- This lever swings a can opener's cutter down onto the lid when the handles are squeezed.
- Positions in mm from the pivot axis: x right, y to the tip, z forward.
- It turns on a 7.8 mm rivet shoulder that leaves 2.7 mm between the rivet's head and a fixed lever, whose back is at z = -4.5.
- The cutter's stud has a 10 mm collar, seated at (-5.5, 17, -10.3), and a 6 mm tail. Its axis leans 24° from straight back, toward +x.
- Closed stop: the left side of a fixed tab, x = -4.5, y 28 to 30, z -4.7 to -6.7.
- Open stop, after a 40° swing: a 13 mm round flange at (12, 17).
- Grip bore: 2.4 high, centred on z = -5.95, 11.4 wide at (21.3, -27), narrowing 1° a side, leaning 4° outward.
- Load: 300 N squeeze, 95 mm below the pivot.
- Washed by hand. 300,000 a year.

The stud needs a tilted seat about 3 mm behind the lever's back. I draw it from the sheet as a boss, which saves a separate bracket. The blank is 2.5 mm 420 stainless. Boss walls at 45° to the boss's axis and bend radii of 1.5 thicknesses let the steel flow. The holes are pierced after drawing, so they stay true, and the lever is then hardened.

The boss has a 15.2 mm top before its edge is rounded, for the 10 mm collar. The pivot hole is 8 mm, which gives 0.2 mm of play on the shoulder.

A straight-sided nose meets the tab when the handles close. A round seat, cut for the 13 mm flange, meets it at 40° and spreads the contact.

The tang fills the bore's width, is 0.1 mm thicker than its height, and holds by three barbs on each edge. At its start the squeeze gives 300 N × 68 mm / 54 mm³ = 380 MPa, safe for the hardened steel.

The part in CadQuery (millimetres):

```python
"""Cutter lever."""

from math import radians, sin, sqrt, tan
import cadquery as cq

PIVOT_HEIGHT = 134
KNOB_AXIS = (12, 17)
OPENING = 40  # swing of the handles, which parts the wheels by 8 mm
PLAY = 0.2
RUN = 0.1
BEND = 1.5
PLATE_T = 2
TAB_W = 9
LEVER_T = 2.5
ARM_LOW, ARM_HIGH, ARM_CORNER = -7.8, 12.4, 2
SHOULDER_U, NECK_U, NECK_V, THROAT_U = 20.5, 28.8, 6, 30
TANG_AT, TANG_LEAN, TANG_L, TANG_W, TANG_TAPER, TANG_ROOT = (21.3, -27), 4, 70, 11.4, 1, -6
BARBS, BARB_L, BARB_LAND, BARB_H = (21, 37, 53), 3.5, 1, 0.4
JAW_LEFT, JAW_RIGHT, JAW_TOP, JAW_CORNER, NOSE_TOP, NOSE_CORNER = -21, 4.5, 26, 5, 36, 1.5
TILT, BOSS_D, BOSS_SLOPE = 24, 15.2, 45
PIVOT_HOLE = 8
FLANGE_D = 13
FLANGE_T = 4.8
FEED_D = 16
FEED_T = 2.5
GEAR_T = 2.5
OVERLAP, THROAT = 3, 0.6  # the edge passes the feed wheel's teeth by OVERLAP, at THROAT from its face
CUTTER_D = 19
EDGE_Z = 1.8
HUB_L = 5.1
STUD_D = 6
STUD_COLLAR = (10, 2.5)
FEED_BACK = -PLATE_T - LEVER_T
CUTTER_FRONT = FEED_BACK - PLAY
CUTTER_BACK = CUTTER_FRONT - LEVER_T
GEAR_SEAT = FEED_BACK - FLANGE_T - RUN
FEED_TIP, FEED_FACE = KNOB_AXIS[0] - FEED_D / 2, GEAR_SEAT - GEAR_T - FEED_T
ARM = cq.Plane(origin=(0, 0, 0), xDir=(1, -1, 0), normal=(0, 0, 1))
TANG = cq.Plane(cq.Location((*TANG_AT, 0), (0, 0, 1), TANG_LEAN - 90))
EDGE = cq.Location((FEED_TIP + OVERLAP, KNOB_AXIS[1], FEED_FACE - THROAT), (0, 1, 0), 180 - TILT)
BOSS = EDGE * cq.Location((CUTTER_D / 2, 0, -STUD_COLLAR[1] - HUB_L - EDGE_Z))


def rounded(corners):
    """The outline through corners (x, y, radius)."""
    face = cq.Workplane("XY", origin=(0, 0, -PLATE_T))
    points = [cq.Vector(x, y, 0) for x, y, _ in corners]
    for i, (_, _, radius) in enumerate(corners):
        point = points[i]
        back = (points[i - 1] - point).normalized()
        ahead = (points[(i + 1) % len(points)] - point).normalized()
        half = back.getAngle(ahead) / 2
        start = point + back * (radius / tan(half))
        face = face.lineTo(start.x, start.y) if i else face.moveTo(start.x, start.y)
        if radius:
            middle = point + (back + ahead).normalized() * (radius / sin(half) - radius)
            end = point + ahead * (radius / tan(half))
            face = face.threePointArc((middle.x, middle.y), (end.x, end.y))
    return face.close()


def corner(frame, u, v, radius=0):
    point = frame.toWorldCoords((u, v))
    return point.x, point.y, radius


def tang_half(u):
    return TANG_W / 2 - u * tan(radians(TANG_TAPER))


def handle_corners():
    """The right-hand lever from its inner edge, round the barbed tang, to its shoulder."""
    barb = ((0, 0), (0, BARB_H), (BARB_LAND, BARB_H), (BARB_L, 0))
    edge = [(u - BARB_L / 2 + along, out, 0) for u in BARBS for along, out in barb] + [(TANG_L, 0, ARM_CORNER)]
    inner = [corner(TANG, u, -tang_half(u) - out, r) for u, out, r in edge]
    outer = [corner(TANG, u, tang_half(u) + out, r) for u, out, r in edge[::-1] + [(TANG_ROOT, 0, ARM_CORNER)]]
    return [corner(ARM, THROAT_U, ARM_LOW, ARM_CORNER), *inner, *outer,
            corner(ARM, NECK_U, NECK_V), corner(ARM, SHOULDER_U, ARM_HIGH, ARM_CORNER)]


def boss_form(inset):
    """All that lies in front of the cutter lever's back (inset 0) or of its front (inset LEVER_T)."""
    slope, depth = radians(BOSS_SLOPE), 1.5 * BOSS_D
    top = BOSS_D / 2 - inset * tan(slope / 2)
    cone = cq.Solid.makeCone(top + depth / tan(slope), top, depth, cq.Vector(0, 0, -inset - depth))
    boss = cq.Workplane(obj=cone).faces(">Z").edges().fillet((BEND + 1) * LEVER_T - inset)
    space = (
        cq.Workplane("XY", origin=(0, 0, CUTTER_BACK + inset))
        .box(2 * PIVOT_HEIGHT, 2 * PIVOT_HEIGHT, 2 * depth, centered=(True, True, False))
    )
    return (
        cq.Workplane(obj=boss.val().moved(BOSS))
        .union(space)
        .faces("|Z").faces("<Z").edges("not %LINE")
        .fillet(BEND * LEVER_T + inset)
    )


def cutter_lever_outline():
    nose = -(TAB_W + RUN) / 2
    jaw = [(JAW_RIGHT, sqrt(2) * ARM_HIGH - JAW_RIGHT, JAW_CORNER), (JAW_RIGHT, JAW_TOP, JAW_CORNER),
           (nose, JAW_TOP, NOSE_CORNER), (nose, NOSE_TOP, NOSE_CORNER),
           (JAW_LEFT, NOSE_TOP, JAW_CORNER), (JAW_LEFT, sqrt(2) * ARM_LOW - JAW_LEFT, JAW_CORNER)]
    return rounded(handle_corners() + jaw)


# This seat meets the bush's flange when the handles are wide open
wide_open = cq.Plane(cq.Location((0, 0, 0), (0, 0, 1), -OPENING))
seat = wide_open.toWorldCoords(KNOB_AXIS) - ARM.xDir
flange_seat = (
    cq.Workplane("XY", origin=(0, 0, -PLATE_T))
    .moveTo(seat.x, seat.y)
    .slot2D(2 + FLANGE_D + RUN, FLANGE_D + RUN, -45)
    .extrude(-BOSS_D)
)

stud_hole = cq.Workplane(cq.Plane(BOSS)).circle(STUD_D / 2).extrude(BOSS_D, both=True)

lever = (
    cutter_lever_outline()
    .moveTo(0, 0)
    .circle(PIVOT_HOLE / 2)
    .extrude(-BOSS_D)
    .cut(flange_seat)
    # The drawn boss tilts the cutter toward the feed wheel
    .intersect(boss_form(0))
    .cut(boss_form(LEVER_T))
    .cut(stud_hole)
)

result = lever
```
